The visitors' side of a hanging satellite model needs a smooth white cover, curved about the body's axis at 335 mm outside radius. Stations run from the hull's rear rim, which the rear dome overhangs by about 170 mm; angles run upward from the horizontal. It fixes to three 20 mm posts at station 815, at 45°, 5° and −35° (M4), and to a stay at 1,264, 10° (M5). A tray inside takes a 2.9 mm screw at 951, 49.5°. The main part runs from about 805 to 1,325 and up to 52°, with a small tab at the top rear and a narrower tongue ending near 1,415. Below, as far as 1,200, it must flare out to hide a pod of 180 mm radius, centred 307 mm under the axis, down to at least 400 mm below the axis. Cleaners may push it with 40 N. Stiffeners are bonded in separately. Two a year.

Every curve here bends one way only, so the whole cover can be one sheet: 1.5 mm 5052-H32, laser-cut with its holes, rolled to one radius all over, creased on a press brake and painted. Making the flare a second piece would put a seam across the face that visitors see.

The main roll ends at −43°. There a crease turns the sheet outward by 40°, at 15 mm radius, ten times the thickness. The lobe then curls back through 35° at the same inside radius as the main roll, 333.5 mm. Its edge ends 429 mm below the axis, about 28 mm clear of the pod.

The lobe stops at station 1,200 while the main sheet runs on. That inside corner would start a tear when the lobe is pushed, so it is rounded to 6 mm. The tongue is narrower, from −35° to 40°. The tab reaches 59° and ends at station 922.

The part in build123d (millimetres):

```python
"""Near cover. Z runs along the body's axis from the cover's rear edge, which is station 805; X points toward the visitors, Y up."""

from build123d import *

SIDES = (0, 180)
COVER_R, COVER_T = 335, 1.5
COVER_S = (805, 922, 1200, 1325, 1414)        # rear edge, end of the top tab, of the lobe, of the main sheet, of the tongue
COVER_ANGLES = (59, 52, 40, -35, -43)         # top tab, top edge, the tongue's two edges, crease
CREASE_R, CREASE_TURN, LOBE_ARC, COVER_LAND, LOBE_CORNER_R = 15, 40, 35, 2, 6
SPACER_S = 815
SPACER_ANGLES = (45, 5, -35)
STAY_S = 1264
STAY_ANGLE = 10
TRAY_S = 945
TRAY_STRIP_W = 12
TRAY_SCREW_ANGLE = 49.5
CLEAR = {2.9: 3.2, 3: 3.4, 4: 4.5, 5: 5.5, 6: 6.6, 8: 8.5}


def at(s, angle=0, r=0):
    return Rot(0, 0, angle) * Pos(r, 0, s)


def radial(s, angle, r, lean=0):
    """A place whose z points outward."""
    return at(s, angle, r) * Rot(0, 90 - lean, 0)


COVER_IN_R = COVER_R - COVER_T
COVER_SPOTS = [*[(a, SPACER_S, 4) for a in SPACER_ANGLES], (STAY_ANGLE, STAY_S, 5), (TRAY_SCREW_ANGLE, TRAY_S + TRAY_STRIP_W / 2, 2.9)]
COVER_SCREWS = [[radial(s, side + way * a, COVER_R) for a, s, _ in COVER_SPOTS] for side, way in zip(SIDES, (1, -1))]
CUT = Mode.SUBTRACT
STANDING = (Align.CENTER, Align.CENTER, Align.MIN)


def drawn(plane, points, grow=0):
    """A closed outline as a sketch."""
    if sum(a[0] * b[1] - a[1] * b[0] for a, b in zip(points, [*points[1:], points[0]])) < 0:
        points = points[::-1]
    with BuildSketch(plane) as sketch:
        Polygon(*points, align=None)
        if grow:
            offset(amount=grow, kind=Kind.INTERSECTION)
    return sketch.sketch


def turned(points, half=180, mode=Mode.ADD, middle=0):
    """Revolves an outline of (radius, z) about Z, so far to each side of an angle."""
    revolve(drawn(Plane.XZ, points).rotate(Axis.Z, middle - half), Axis.Z, 2 * half, mode=mode)


def ring(r0, r1, z0, z1, half=180, mode=Mode.ADD, middle=0):
    turned([(r0, z0), (r1, z0), (r1, z1), (r0, z1)], half, mode, middle)


def pegs(places, d, z0, z1, mode=Mode.ADD):
    with Locations(*[place * Pos(0, 0, z0) for place in places]):
        Cylinder(d / 2, z1 - z0, align=STANDING, mode=mode)


def holes(places, d, depth, own=Location(), above=1):
    """Holes down the z of each place; own is where the piece stands among these places."""
    pegs([own.inverse() * place for place in places], d, -depth, above, CUT)


def crease_line(inset):
    """The crease with a land on each side, so far inside the sheet; gives the land where the lobe begins."""
    crease = COVER_ANGLES[-1]
    land = PolarLine(at(0, crease, COVER_IN_R - inset).position, COVER_LAND, crease - 90)
    fold = JernArc(land @ 1, land % 1, CREASE_R + COVER_T + inset, CREASE_TURN)
    return Line(fold @ 1, fold @ 1 + (fold % 1) * COVER_LAND)


hand = 1

rear, tab, lobe, main, tongue = (s - COVER_S[0] for s in COVER_S)
top, edge, high, low, crease = COVER_ANGLES
r, corner = LOBE_CORNER_R, radial(lobe + LOBE_CORNER_R, crease, COVER_R) * Pos(0, -LOBE_CORNER_R)
with BuildPart() as sheet:
    with BuildSketch():
        with BuildLine():
            land = crease_line(0)
            JernArc(land @ 1, land % 1, COVER_IN_R, -LOBE_ARC)
            offset(amount=COVER_T, side=Side.LEFT)
        make_face()
    extrude(amount=lobe + r, dir=(0, 0, 1))
    with BuildSketch(Plane(corner)) as notch:
        with Locations((r, r)):
            RectangleRounded(lobe, lobe, r, align=(Align.MAX, Align.MAX))
    extrude(notch.sketch, COVER_R, both=True, mode=CUT)
    for a0, a1, z in ((edge, top, tab), (crease, edge, main), (low, high, tongue)):
        ring(COVER_IN_R, COVER_R, rear, z, (a1 - a0) / 2, middle=(a0 + a1) / 2)
    for place, (_, _, d) in zip(COVER_SCREWS[0], COVER_SPOTS):
        holes([place], CLEAR[d], 3, at(COVER_S[0]))
    if hand < 0:
        mirror(about=Plane.YZ, mode=Mode.REPLACE)

result = sheet.part
```
